- The part closes a quadcopter's electronics bay and carries its battery. Datum: craft centre, x forward, y left, mm.
- It rests on six threaded M3 pillars at (28.5, ±9), (−28.5, ±9) and (−68, ±17).
- Battery on top: 67 long, 47 wide, 250 g, centred at x −21 on a thin pad. No screw may press into it.
- Two 16 wide straps go round battery and plate at x −4.5 and −39.6. They must not creep along.
- A thin antenna lead climbs past the front edge at (32, 0). An 8 thick antenna plug stands on the centre line at x −77.
- Rear propellers sweep 89 round (−110, ±105), just above this level.
- Mass matters, as on anything that flies.
- 400 needed each year, for outdoor use.

Two of the six pillars stand under the battery, so their screws are countersunk and the other four keep plain holes. An M3 countersink 6.72 mm wide is 1.7 mm deep, which 2 mm plate just takes and 1.5 mm plate would not. The plate is milled from aluminium 7075-T6.

It runs from x 32 to −73 and is 44 mm wide, a little narrower than the battery, so the straps pull on the battery's sides. At each strap the edge steps in to 39.4 mm over a length of 18 mm, which keeps a 16 mm strap from creeping along. The rear corners are rounded to 5 mm where the blades pass.

A small notch in the front edge passes the antenna lead, and one in the tail stands clear of the antenna plug. Six triangular windows take out mass between the screws.

The model, in build123d:

```python
"""Top plate."""

from build123d import *

TOP_T = 2
M3_CLEAR = 3.3
M3_SINK = 6.72
CORNER_R = 1.3  # smallest inside radius, for a 2 mm router bit
STANDOFFS = [(28.5, 9), (-28.5, 9), (-68, 17)]  # each also mirrored
TAIL_X, TAIL_NOTCH_X, TAIL_Y = -73, -69, 22
TOP_FRONT_X, TOP_Y, STRAP_NOTCH_Y = 32, 22, 19.7
STRAP_X = (-4.5, -39.6)
STRAP_W = 16


def both_sides(points):
    return [(x, side * y) for x, y in points for side in (-1, 1)]


def symmetric(half):
    """A closed outline from its left half, given from nose to tail."""
    return half + [(x, -y, r) for x, y, r in reversed(half)]


def rounded(corners):
    """A face through corners (x, y, radius)."""
    with BuildSketch(mode=Mode.PRIVATE) as outline:
        with BuildLine():
            FilletPolyline([c[:2] for c in corners], radius=[c[2] for c in corners], close=True)
        make_face()
    face = outline.face()
    return face if face.normal_at().Z > 0 else -face


def window(points):
    return rounded([(x, y, CORNER_R) for x, y in points])


SUNK_STANDOFFS = both_sides(STANDOFFS[1:2])

side = [(TOP_FRONT_X - 5, 2.6, 1.5), (TOP_FRONT_X, 2.6, 1), (TOP_FRONT_X, TOP_Y - 4, 3), (TOP_FRONT_X - 4, TOP_Y, 3)]  # the front notch passes the dipole's lead
for x in STRAP_X:
    reach = STRAP_W / 2 + 1
    side += [(x + reach + 3, TOP_Y, 2), (x + reach, STRAP_NOTCH_Y, 2), (x - reach, STRAP_NOTCH_Y, 2), (x - reach - 3, TOP_Y, 2)]
side += [(TAIL_X, TAIL_Y, 5), (TAIL_X, 10, 2), (TAIL_NOTCH_X + 1, 6, 2)]
with BuildPart() as plate:
    with BuildSketch():
        add(rounded(symmetric(side)))
        for x in (9, -12, -48):  # lightening windows
            for way in (-1, 1):
                add(window([(x - 9, way * 13), (x + 9, way * 13), (x, way * 1.5)]), mode=Mode.SUBTRACT)
        with Locations(*both_sides(STANDOFFS)):
            Circle(M3_CLEAR / 2, mode=Mode.SUBTRACT)
    extrude(amount=TOP_T)
    with Locations(*[(x, y, TOP_T) for x, y in SUNK_STANDOFFS]):  # flush under the battery
        CounterSinkHole(M3_CLEAR / 2, M3_SINK / 2, counter_sink_angle=90)

result = plate.part
```
